Holds the worm and stepper that turn a camera head. Datum: middle of the worm, z along it, x toward the wheel, y down.

- Wheel axis: x = 33.05, parallel to y. All must stay within 70 mm of it. The wheel is 53.1 mm across and 10 mm wide, with its middle at y = 0.
- Worm bearings: 19 mm, 6 wide, flanges 22 mm; the flanges' inner faces are at z = ±25. Thread 18 mm across, 20 long.
- Base plate under it at y = 11.6, with two M4 screws from below at x = -13, z = ±21.
- NEMA 17 stepper above, its face at z = 17; belt centres 39.5 mm, adjustable.
- Encoder board on the wheel's side: M3 at x = 12, y = -14, z = ±6.5.
- A driver board stands on top, on two M3 standoffs 18 mm apart.
- Thrust along the worm 240 N, 90 N away from the wheel.
- 60 per year; dry, greased.

The mesh is only as good as the line of the two bearing seats, so both are bored in one pass through a single block of 6061, milled in four set-ups.

Two cheeks, 8 mm thick, stand at z = ±17 to ±25, with seats of 18.99 mm for the bearings and their flanges outside. A 6 mm web above the worm joins them. Thrust leaves by the feet, and bends a cheek most across its bore, where 10 mm of its 29 mm width are left. If one foot takes it all, 240 N x 11.6 mm over 107 mm³ is 26 MPa, a tenth of the yield strength of 6061-T6.

One cheek runs on upward as the stepper's plate. The motor sits 8 mm off the worm's line, with a 24 mm hole for its pilot and four slots 4.8 mm long, so it slides to tension the belt. The plate's top edge, 58.7 mm above the worm, is tapped for the driver board's standoffs.

The web's end carries the encoder board's two threads. The feet are tapped M4, 8 mm deep, from below.

The part in build123d (millimetres):

```python
"""Pan bracket."""

import math
from build123d import *

def ring(count, circle, first=0):
    """Holes spaced evenly on a bolt circle."""
    turns = [math.radians(first + 360 * k / count) for k in range(count)]
    return [(circle / 2 * math.cos(t), circle / 2 * math.sin(t)) for t in turns]


def four(x, y):
    """Four holes at the corners of a rectangle."""
    return [(x, y), (-x, y), (-x, -y), (x, -y)]


PITCH = {3: 0.5, 4: 0.7, 5: 0.8, 6: 1, 8: 1.25, 10: 1.5}  # ISO metric coarse
CORE = {3: 2.5, 4: 3.3, 5: 4.2, 6: 5, 8: 6.8, 10: 8.5}
LEAD_IN = 0.5
PAN_WORM_Z = 1051
SEAT_Z = 1036
HEAD_DRIVER = ((64, 44, (27, 8)), (54, 44, (32, 8)), ring(2, 18, 90), [(23, 22), (35, 8), (11, 22), (47, 22), (35, 22), (11, 8), (11, -5)], 5)
WORM_SEAT = 18.99
CHEEK_IN, CHEEK_OUT, CHEEK_R = 17, 25, 12
BELT_CENTRES = 39.48
STEPPER_X = -8
STEPPER_Y = -math.sqrt(BELT_CENTRES**2 - STEPPER_X**2)
STEPPER_SCREWS = four(15.5, 15.5)
STEPPER_SLOT, STEPPER_HOLE = (4.8, 3.2), 24  # the stepper slides to tension its belt
WEB = (-17, -11)
READER_SCREWS = [(-14, 6.5), (-14, -6.5)]  # y, z
PLATE_END, PLATE_SIDE = STEPPER_Y - 20, STEPPER_X - 20
PAN_SOLE_T = 3.42
PAN_FOOT = PAN_WORM_Z - SEAT_Z - PAN_SOLE_T
PAN_HEEL, PAN_FOOT_SCREWS = -17, [(-13, 21), (-13, -21)]  # x, z
DOWN = (Align.CENTER, Align.CENTER, Align.MAX)


def chamfered(outline):
    """The corners (radius, z) of a turned outline, with its chamfers. An outline begins and ends on an end face."""
    points = []
    for k, (d, z, *size) in enumerate(outline):
        here = Vector(d / 2, z)
        if not size:
            points.append(here)
            continue
        for j in (k - 1, k + 1):
            way = (Vector(outline[j][0] / 2, outline[j][1]) - here).normalized() if 0 <= j < len(outline) else Vector(-1, 0)
            points.append(here + way * size[0])
    return [(p.X, p.Y) for p in points]


def bore_chamfered(bore):
    """The same for a bore, whose mouths open outward."""
    return [(-r, z) for r, z in chamfered([(-d, *rest) for d, *rest in bore])]


def turned(outside, bore=None, grooves=()):
    """Half the section of a turned piece. Grooves are (root diameter, from z, to z), cut from the outside, or from the bore if a fourth value says so."""
    inner = bore_chamfered(bore) if bore else [(0, outside[0][1]), (0, outside[-1][1])]
    with BuildSketch() as half:
        with BuildLine():
            Polyline(*dict.fromkeys(chamfered(outside) + inner[::-1]), close=True)
        make_face()
        for d, low, high, *inside in grooves:
            with Locations((d / 2, low)):
                Rectangle(3, high - low, align=(Align.MAX if inside else Align.MIN, Align.MIN), mode=Mode.SUBTRACT)
    return Plane.XZ * half.sketch


def level(z):
    return Plane.XY.offset(z)


def spots(on, points):
    """The places of holes on a face."""
    first, last = on if isinstance(on, list) else (Location(on) if isinstance(on, Plane) else on, Location())
    return [first * Pos(*p) * last for p in points]


def hole(on, points, d, depth):
    with Locations(*spots(on, points)):
        Cylinder(d / 2, depth, align=DOWN, mode=Mode.SUBTRACT)


def tapped(on, points, size, depth):
    """Blind threads, drilled three pitches deeper."""
    hole(on, points, size, depth)
    hole(on, points, CORE[size], depth + 3 * PITCH[size])


MOTOR_SCREWS = [(STEPPER_X + x, STEPPER_Y + y) for x, y in STEPPER_SCREWS]


def bracket_plan(foot, nose, knee, cove):
    """A worm bracket seen along its worm: bearing cheek, web and the stepper's plate."""
    with BuildSketch() as plan:
        Polygon((CHEEK_R, foot), (knee[0][0], foot), *knee, (PLATE_SIDE, PLATE_END), (CHEEK_R, PLATE_END), align=None)
        fillet(plan.vertices().group_by(Axis.Y)[0], 4)
        fillet(plan.vertices().group_by(Axis.Y)[-1], nose)
        fillet(plan.vertices().sort_by_distance((*knee[0], 0))[0], cove)
    return plan.sketch


PAN_PLAN = (PAN_FOOT, 1, [(PAN_HEEL, -4), (PLATE_SIDE, WEB[0] - 1)], 10)


def bracket_gap(low, high, floor):
    """A slot right across a bracket."""
    with Locations((0, floor, low)):
        Box(80, 45, high - low, align=(Align.CENTER, Align.MIN, Align.MIN), mode=Mode.SUBTRACT)


def worm_bracket(plan, low):
    """Cheeks, web and stepper's plate, from z = low to the plate's outer face."""
    with BuildPart() as bracket:
        extrude(level(low) * bracket_plan(*plan), amount=CHEEK_OUT - low, dir=(0, 0, 1))
        bracket_gap(-CHEEK_IN, CHEEK_IN, WEB[1])
        with Locations((0, WEB[0], CHEEK_IN)):
            Box(80, 60, CHEEK_IN - low, align=(Align.CENTER, Align.MAX, Align.MAX), mode=Mode.SUBTRACT)
        hole(level(CHEEK_OUT), [(0, 0)], WORM_SEAT, 2 * CHEEK_OUT)
        revolve(turned([(WORM_SEAT, CHEEK_OUT - LEAD_IN), (WORM_SEAT + 2 * LEAD_IN, CHEEK_OUT)]), Axis.Z, mode=Mode.SUBTRACT)
        hole(level(CHEEK_OUT), [(STEPPER_X, STEPPER_Y)], STEPPER_HOLE, CHEEK_OUT - CHEEK_IN)
        with BuildSketch(level(CHEEK_IN)):
            with Locations(*MOTOR_SCREWS):
                SlotOverall(*STEPPER_SLOT, rotation=90)
        extrude(amount=CHEEK_OUT - CHEEK_IN, mode=Mode.SUBTRACT)
        tapped(Plane.YZ.offset(CHEEK_R), READER_SCREWS, 3, 7)
    return bracket.part


PAN_FEET = Location(Plane((0, PAN_FOOT, 0), (1, 0, 0), (0, 1, 0)))
PAN_TOP = Location(Plane((STEPPER_X, PLATE_END, (CHEEK_IN + CHEEK_OUT) / 2), (0, 0, -1), (0, -1, 0)))  # the head driver stands here

with BuildPart() as bracket:
    add(worm_bracket(PAN_PLAN, -CHEEK_OUT))
    tapped(PAN_FEET, PAN_FOOT_SCREWS, 4, 8)
    tapped(PAN_TOP, HEAD_DRIVER[2], 3, 7)

result = bracket.part
```
